- Holds up one end of a bookcase shelf without being seen. Users move it by hand when they reset the shelf.
- The bookcase's side has pairs of blind holes, 3.2 mm wide and 13 mm deep, 160 mm apart on a level.
- The shelf's end stands 1 mm off the side, or anywhere from 0 to 2 mm when it is pushed across. A slot in it, 3.5 mm high and 7.5 mm deep, is open at the rear and slides over this part. The front hole lies 14 mm behind the slot's closed end.
- Loaded with books, the shelf puts 112 N on this part, of which up to 64 N goes to the front hole. A hand that leans on the shelf's front edge adds 125 N, 36 mm ahead of the front hole. That is 153 N more on this hole, and 28 N upward at the rear one.
- Dry indoor air.
- 4,000 a year, from a works without press tools.

One piece of 3 mm wire does the job, bent square at both ends. The ends fill the 13 mm holes to their floors, and the middle forms a ledge along the side.

The bends have a 6 mm radius on the centre line, or 4.5 mm inside, which is 1.5 diameters. They start right at the side's face, so the ledge stands 6 mm off it. Its far side is then at 7.5 mm and just meets the slot's floor when the shelf is pushed hard against the side.

The stiff shelf bears mostly near the bends: 64 N × 6 mm / 2.65 mm³ = 145 MPa. With a hand leaning on the front edge as well, the front bend sees (64 + 153) × 6 / 2.65 = 491 MPa. If the books' load bore evenly along the ledge, the middle would see 112 × 160 / 8 / 2.65 = 845 MPa. Soft wire would stay bent, so this is hard-drawn spring steel. The wire is bought with a zinc coat against rust, as plating the bent part could make such hard steel brittle. The tips are chamfered by 0.5 mm to find their holes.

The model, in OpenSCAD:

```openscad
// Shelf wire. The ends point to -x; the side's face lies on x = 0.

$fn = 96;

// hard-drawn spring wire; radius on its centre line
WIRE_D = 3;
WIRE_R = 6;
WIRE_CHAMFER = 0.5;
WIRE_SPAN = 160;
// in the side; centre line off the side
WIRE_IN = 13;
WIRE_OUT = 6;

eps = 0.01;

// Straight end along +z, chamfered at z = 0
module wire_end(length) {
    r = WIRE_D / 2;
    rotate_extrude()
        polygon([
            [0, 0],
            [r - WIRE_CHAMFER, 0],
            [r, WIRE_CHAMFER],
            [r, length],
            [0, length]
        ]);
}

module wire() {
    bend_x = WIRE_OUT - WIRE_R;
    bend_y = WIRE_SPAN / 2 - WIRE_R;

    union() {
        translate([WIRE_OUT, 0, 0])
            rotate([90, 0, 0])
                cylinder(d = WIRE_D, h = 2 * (bend_y + eps), center = true);

        for (m = [0, 1])
            mirror([0, m, 0]) {
                translate([bend_x, bend_y, 0])
                    rotate_extrude(angle = 90)
                        translate([WIRE_R, 0])
                            circle(d = WIRE_D);

                translate([-WIRE_IN, WIRE_SPAN / 2, 0])
                    rotate([0, 90, 0])
                        wire_end(WIRE_IN + bend_x + eps);
            }
    }
}

wire();
```
